Operators thread new welding wire through the side of a robot's feeder, so its case needs a door over that side and the top that swings upward. From the case's rear lower corner on the open side, the case is 204 mm long, 159.2 mm high and 87.2 mm deep, and its upper edge on the open side is rounded 8 mm. Two M4 posts end 0.3 mm outside the open edge, 13 and 191 mm along and 37 mm up. Two hinges lie over the back wall with their leaves at height 161, centred 47 and 169 mm along. Each has two M3 holes for the door, 24 mm apart and 76.2 mm from the open edge. The door's top also carries an M3 screw with its nut, 10 mm along and 64.2 mm from the open edge. An 80 W wire drive inside needs air, while spatter falls from above. The yearly number is 300.

Side and top open together if the door is one L-shaped sheet. I punch it from 1.5 mm DC01 and bend it once, 8 mm inside radius, to follow the case's rounded corner. The side is 204 × 161 mm. The top reaches 88.5 mm back, to half a millimetre short of the back wall's outside, and lies just under the hinge leaves.

For air there are eight louvres in two columns, each 68 × 10 mm and raised 4 mm. They open downward, so falling spatter runs off the hoods. They also decide material and process: DC01 stretches without tearing, and a louvre tool forms each one in the same punching run as the holes.

Two 4.5 mm holes take the screws into the posts, which hold the door shut. The top has four 3.4 mm holes for the hinges, and one more near its rear end. The door is then tumbled, so that no sharp edge meets a hand, and powder coated.

The model, in build123d:

```python
"""Feeder door, its side flat on z = 0: x runs along the case, y up and z out of the open side. The case's rear lower corner is at (-255, 122, -0.3)."""

import math
from typing import NamedTuple
from build123d import *

PITCH = {3: 0.5, 4: 0.7, 5: 0.8, 6: 1.0, 8: 1.25, 10: 1.5, 12: 1.75, 14: 2.0, 20: 1.5, 25: 1.5}  # M20 and M25 are the fine threads of glands
CLEARANCE = {3: 3.4, 4: 4.5, 5: 5.5, 6: 6.6, 8: 9, 10: 11, 14: 15.5}
CAP_HEAD = {3: (5.5, 2.5), 4: (7, 3), 5: (8.5, 4), 6: (10, 5), 8: (13, 6), 10: (16, 8), 14: (21, 12)}  # across, key


def sign(side):
    return 1 if side[0] == "+" else -1


def spot(side, level, point=(0, 0)):
    u, v = point
    return Vector({"X": (level, u, v), "Y": (u, level, v), "Z": (u, v, level)}[side[-1]])


def grid(us, vs):
    return [(u, v) for u in us for v in vs]


def shifted(points, by):
    return [(u + by[0], v + by[1], *rest) for u, v, *rest in points]


def box(u0, u1, v0, v1):
    return [(u0, v0), (u1, v0), (u1, v1), (u0, v1)]


def rounded(corners, radius=0, grow=0):
    """The circles that round a polygon given anticlockwise; a corner may carry its own radius."""
    circles = []
    for k, (u, v, *own) in enumerate(corners):
        here = Vector(u, v)
        come = (here - Vector(*corners[k - 1][:2])).normalized()
        go = (Vector(*corners[(k + 1) % len(corners)][:2]) - here).normalized()
        turn = 1 if come.cross(go).Z > 0 else -1
        r = own[0] if own else radius
        r = turn * max(r + turn * grow, 1.5) if r else 0
        centre = here + Vector(come.Y + go.Y, -come.X - go.X) * ((grow - r) / (1 + come.dot(go)))
        circles.append((centre.X, centre.Y, r))
    return circles


class Holes(NamedTuple):
    """Drilled from a side; tapped for the depth "thread", counterbored by "sink" (across, deep), or reamed H7; "pointed" keeps the drill's cone, and "lead" breaks the rim."""
    side: str
    level: float
    points: list
    d: float
    depth: float
    through: bool = False
    thread: float = 0
    sink: tuple = None
    reamed: bool = False
    pointed: bool = False
    lead: float = 0


class Screws(NamedTuple):
    """Like screws with their heads on a side, bearing at "head" and entering their thread at "seat"."""
    link: str
    side: str
    head: float
    seat: float
    pattern: list
    size: int
    length: int
    centre: tuple = (0, 0)
    standard: str = "ISO4762"

    @property
    def points(self):
        return shifted(self.pattern, self.centre)

    @property
    def grip(self):
        return abs(self.head - self.seat)

    def own(self, side, head):
        """The same screws as a round or flat piece sees them, about its own z axis."""
        return self._replace(side=side, head=head, seat=head - sign(side) * self.grip, centre=(0, 0))

    def cleared(self, sunk=0):
        sink = (CAP_HEAD[self.size][0] + 1, sunk) if sunk else None
        return Holes(self.side, self.head + sign(self.side) * sunk, self.points, CLEARANCE[self.size], self.grip + sunk, True, sink=sink)

    def tapped(self, through=0):
        run_out = math.ceil(4 * PITCH[self.size]) / 2
        thread = through or self.length - self.grip + run_out
        return Holes(self.side, self.seat, self.points, self.size, through or thread + run_out, bool(through), thread)


CENTRE = (0, 0)
FEEDER_REAR, FEEDER_FRONT, FEEDER_FLOOR, FEEDER_TOP = -255, -51, 122, 283
FEEDER_NEAR = -62
FEEDER_WALL = 27
CASE_SHEET = 1.5
DOOR_SHEET = 1.5
DOOR_RADIUS = 8
LOUVRE, LOUVRES = (68, 10, 4), grid((-196, -108), (174, 188, 202, 216))
HINGES = (-208, -86)
DOOR_TOP_SCREW = Screws("elbow", "+Z", FEEDER_TOP, FEEDER_TOP - DOOR_SHEET, [(-245, 4)], 3, 8)
POST_SCREWS = Screws("elbow", "+Y", FEEDER_WALL, FEEDER_WALL - CASE_SHEET, grid((-242, -64), (159,)), 4, 10)
DOOR_SCREWS = Screws("elbow", "-Y", FEEDER_NEAR, FEEDER_NEAR + DOOR_SHEET, POST_SCREWS.pattern, 4, 10, standard="ISO7380")
HINGE_SCREWS = Screws("elbow", "+Z", FEEDER_TOP + 3, FEEDER_TOP, [p for x in HINGES for p in grid((x - 12, x + 12), (FEEDER_WALL - 11, FEEDER_WALL + 11))], 3, 8, standard="ISO7380")


def across(axis, level):
    """The sketch plane square to an axis."""
    return {"X": Plane.YZ.offset(level), "Y": Plane.XZ.offset(-level), "Z": Plane.XY.offset(level)}[axis[-1]]


def tangents(circles):
    """For each circle, the outward normal of the straight that leaves it for the next."""
    normals = []
    for (u0, v0, r0), (u1, v1, r1) in zip(circles, [*circles[1:], circles[0]]):
        run = Vector(u1 - u0, v1 - v0)
        lean = (r0 - r1) / run.length
        normals.append(run.normalized() * lean + Vector(run.Y, -run.X).normalized() * math.sqrt(1 - lean**2))
    return normals


def wrap(circles, grow=0):
    """A sketch drawn tight round circles (u, v, r), anticlockwise; a negative r is a hollow, no r a corner."""
    circles = [(u, v, (r[0] if r else 0) + grow) for u, v, *r in circles]
    if len(circles) == 1:
        return Face(Wire.make_circle(circles[0][2], Plane((*circles[0][:2], 0))))
    normals, edges = tangents(circles), []
    for k, (u, v, r) in enumerate(circles):
        centre, come, go, (u1, v1, r1) = Vector(u, v), normals[k - 1], normals[k], circles[(k + 1) % len(circles)]
        if r:
            sweep = math.degrees(math.atan2(come.cross(go).Z, come.dot(go))) % math.copysign(360, r)
            edges.append(Edge.make_three_point_arc(centre + come * r, centre + come.rotate(Axis.Z, sweep / 2) * r, centre + go * r))
        edges.append(Edge.make_line(centre + go * r, Vector(u1, v1) + go * r1))
    return Face(Wire(edges))


def disc(diameter, centre=CENTRE):
    return wrap([(*centre, diameter / 2)])


def prism(sketch, axis, start, end, draft=0, mode=Mode.ADD):
    """Extrudes a sketch, or several, along an axis from one level to another."""
    along = spot(axis, end - start)
    faces = [across(axis, start) * face for face in (sketch if isinstance(sketch, list) else sketch.faces())]
    return extrude([face if face.normal_at().dot(along) > 0 else -face for face in faces], along.length, taper=draft, mode=mode)


def cut(sketch, axis, start, end, draft=0):
    return prism(sketch, axis, start, end, draft, Mode.SUBTRACT)


def clear_of(*sets):
    return [disc(CLEARANCE[s.size], p) for s in sets for p in s.points]


def flange_up(axis, outer, inward, span, height, thick, radius, up=1):
    """Bends a flange square from a sheet that lies on z = 0: its outer face, the way to the sheet, its span along the bend."""
    zero = 0 if up > 0 else thick
    section = [(0, 0, radius + thick), (radius + 2 * thick, 0), (radius + 2 * thick, thick), (thick, thick, radius), (thick, height), (0, height)]
    section = [(outer + inward * a, zero + up * b, *r) for a, b, *r in section]
    along = "Y" if axis == "X" else "X"
    cut(wrap(box(*sorted((outer - inward, outer + inward * (radius + thick))), -1, thick + 1)), along, *span)
    prism(wrap(rounded(section[:: inward * up])), along, *span)


DOOR_TOP = ("Y", FEEDER_TOP, -1, (FEEDER_REAR, FEEDER_FRONT), FEEDER_WALL - FEEDER_NEAR - 0.5, DOOR_SHEET, DOOR_RADIUS, -1)
DOOR_HINGE_HOLES = [(x, FEEDER_NEAR + DOOR_SHEET - y) for x, y in HINGE_SCREWS.points + DOOR_TOP_SCREW.points if y < FEEDER_WALL]

length, width, height = LOUVRE
with BuildPart() as part:
    prism(wrap(box(FEEDER_REAR, FEEDER_FRONT, FEEDER_FLOOR, FEEDER_TOP)), "Z", 0, DOOR_SHEET)
    flange_up(*DOOR_TOP)
    for level, mode in ((DOOR_SHEET, Mode.ADD), (0, Mode.SUBTRACT)):
        hoods = []
        for x, y in LOUVRES:
            lip = [(x - length / 2, level), (x + length / 2, level), (x + length / 2 - height, level + height), (x - length / 2 + height, level + height)]
            with BuildPart(mode=Mode.PRIVATE) as hood:
                prism(wrap(lip), "Y", y - width / 2, y + width / 2)
                prism(wrap([(y - width / 2, level), (y + width / 2, level), (y - width / 2, level + height)]), "X", x - length, x + length, mode=Mode.INTERSECT)
            hoods.append(hood.part)
        add(hoods, mode=mode)
    cut(clear_of(DOOR_SCREWS), "Z", 0, DOOR_SHEET)
    cut([disc(CLEARANCE[3], p) for p in DOOR_HINGE_HOLES], "Y", FEEDER_TOP - DOOR_SHEET, FEEDER_TOP)

result = part.part
```
